Standing out from the back of a cam, 30 mm from the shaft's axis, this pin strikes the end of a crank's slot and so throws the contacts of a switch, for 10,000 operations. The cam is a 9 mm stack of plates with a 10.1 mm hole and 6.5 mm of free depth in front; measured backward from its rear face, the pin passes a fixed plate's 11.5 mm wide slot at 6.5 to 9 mm and works in the crank's 11.3 mm wide slot at 9.3 to 15.3 mm, with a fixed floor at 15.5 mm and a disc of 24 mm radius turning beside it on the shaft. The spring's throw puts about 400 N on it, a hand forcing welded contacts 44 N m / 0.03 m = 1,470 N, and 20,000 are needed a year.

The pin is held at one end only, so bending decides its thickness. The crank pushes about 12 mm behind the cam, which gives 1,470 x 12.15 / 98 = 182 MPa in the 10 mm tail where it enters the stack.

The free part is 11 mm thick. That leaves 0.3 mm of play in the crank's slot, 0.5 mm in the fixed plate's and 0.5 mm to the disc. It is 15 mm long, so it covers nearly the whole crank and ends 0.5 mm above the floor.

The step from 11 to 10 mm seats on the cam's rear face. The tail fills all 9 mm of the stack and is riveted in front to a head 14 mm across and 2 mm high.

Heading makes this simple stepped shape from wire. The free part is hardened against the blows, while the tail stays soft, as a hard one would crack when riveted. Zinc plating follows.

The part in OpenSCAD (millimetres):

```openscad
// Drive pin, drawn as riveted. z = 0 is its free rear end and z runs forward,
// so the cam's rear face lies at z = 15. The constants ending in _Z count
// forward from a plane 2.5 mm behind that face.

$fn = 96;

PLATE_T = 2.5;
REAR_PLATE_Z = -6.5;
FRONT_PLATE_Z = 18;
PLATE_GAP = FRONT_PLATE_Z - REAR_PLATE_Z - PLATE_T;
SPRING_Z = FRONT_PLATE_Z - PLATE_GAP / 2;
CAM_T = 3;
CAM_Z = SPRING_Z - 1.5 * CAM_T;
DRIVE_PIN_D = 11;
PIN_STEP = 1;
RIVET_D = 1.4;  // a rivet head, in diameters of its shank
RIVET_H = 0.2;
CRANK_Z = -12.8;
// [diameter, length] of each step
DRIVE_PIN = [
    [DRIVE_PIN_D, CAM_Z - CRANK_Z - 0.3],
    [DRIVE_PIN_D - PIN_STEP, 3 * CAM_T]
];

module pin(steps) {
    shank_d = steps[1][0];
    shank_top = steps[0][1] + steps[1][1];
    head_h = RIVET_H * shank_d;

    cylinder(d = steps[0][0], h = steps[0][1]);
    // the shank runs through the wide step and the rivet head
    cylinder(d = shank_d, h = shank_top + head_h);
    translate([0, 0, shank_top])
        cylinder(d = RIVET_D * shank_d, h = head_h);
}

pin(DRIVE_PIN);
```
